Four of these stand under a jacking frame on a rough concrete shaft floor and set it level; with 12 frames a year that makes 48. Measured up from the floor, each works in a 50 mm thick plate tapped M36 x 3 whose underside is at 110 mm, with an 18 mm thin lock nut on top, and it must let the frame rise 15 mm or sink 50 mm from there. Frame and tunnelling head together weigh 8.7 t and may rest on two opposite corners, so one screw can carry 43 kN; it goes in from below, is turned from above, and has side plates 70 mm from its axis and a beam edge 30 mm from it, 100 mm above the floor.

Foot and screw are one piece, turned from C45 bar, so there is no joint to rust or lose in the mud. The 90 mm foot puts 43 kN / 6,360 mm² = 6.8 MPa on the mortar pad under it and stays 25 mm clear of the side plates. It is only 25 mm high, so the beam can sink over it, and slopes off at the rim.

The M36 x 3 thread has 865 mm² of stress area, hence 50 MPa. It runs up to 197 mm. The lock nut's top is at 178 mm, which leaves 19 mm for raising the frame.

The 50 MPa holds only while the foot bears flat, and a foot in one piece with its screw can't follow a rough floor. Borne at its rim, 45 mm off the axis, the load adds 43 kN x 45 mm / 3,590 mm³ = 540 MPa of bending, and C45 yields at about 305 MPa: on the bare floor the screw can bend. Each foot therefore stands on a level mortar pad, which is asked of the shaft's builder: 150 mm across, its top at most 20 mm above the floor, and hardened before the frame is set down. With the frame set level the foot bears flat on it, and the 50 MPa holds. The pad adds its height to the 19 mm for raising. When the frame sinks 50 mm, the beam's edge comes down to 50 mm above the floor and still clears the foot, whose top is then at 20 + 25 = 45 mm at most.

Above the thread a 30 mm neck passes through the plate's 33 mm core hole when the screw is fitted from below. Two milled flats, 24 mm across and 25 mm long, take the spanner. The screw is 230 mm long in all and blackened.

CAD program (CadQuery, mm):

```python
"""Levelling screw. Its foot stands on a level mortar pad, which belongs to the shaft."""

import math
import cadquery as cq

CENTRE_HOLE = 4
JACK_M = 36
JACK_L = 230
JACK_FOOT_D = 90
JACK_FOOT_H = 25
JACK_FLATS = 24
JACK_NECK = 30
SIDES = (1, -1)


def tan(angle):
    return math.tan(math.radians(angle))


def centre_hole(z, inward):
    """Two corners of a turned section."""
    return (0, z + inward * CENTRE_HOLE), (CENTRE_HOLE * tan(30), z)


r, foot, neck, flats = JACK_M / 2, JACK_FOOT_D / 2, 15, JACK_NECK
screw = (
    cq.Workplane("XZ")
    .polyline([
        (0, 0),
        (foot, 0),
        (foot, JACK_FOOT_H - 8),
        (r + 10, JACK_FOOT_H),
        (r, JACK_FOOT_H),
        (r, JACK_L - flats - 3),
        (neck, JACK_L - flats),
        (neck, JACK_L),
        *centre_hole(JACK_L, -1)[::-1],
    ])
    .close()
    .revolve(360, (0, 0), (0, 1))
)
screw = screw.cut(
    cq.Workplane("XY", origin=(0, 0, JACK_L))
    .pushPoints([(0, side * (JACK_FLATS / 2 + 5)) for side in SIDES])
    .rect(JACK_M, 10)
    .extrude(-(flats - 5))
)

result = screw
```
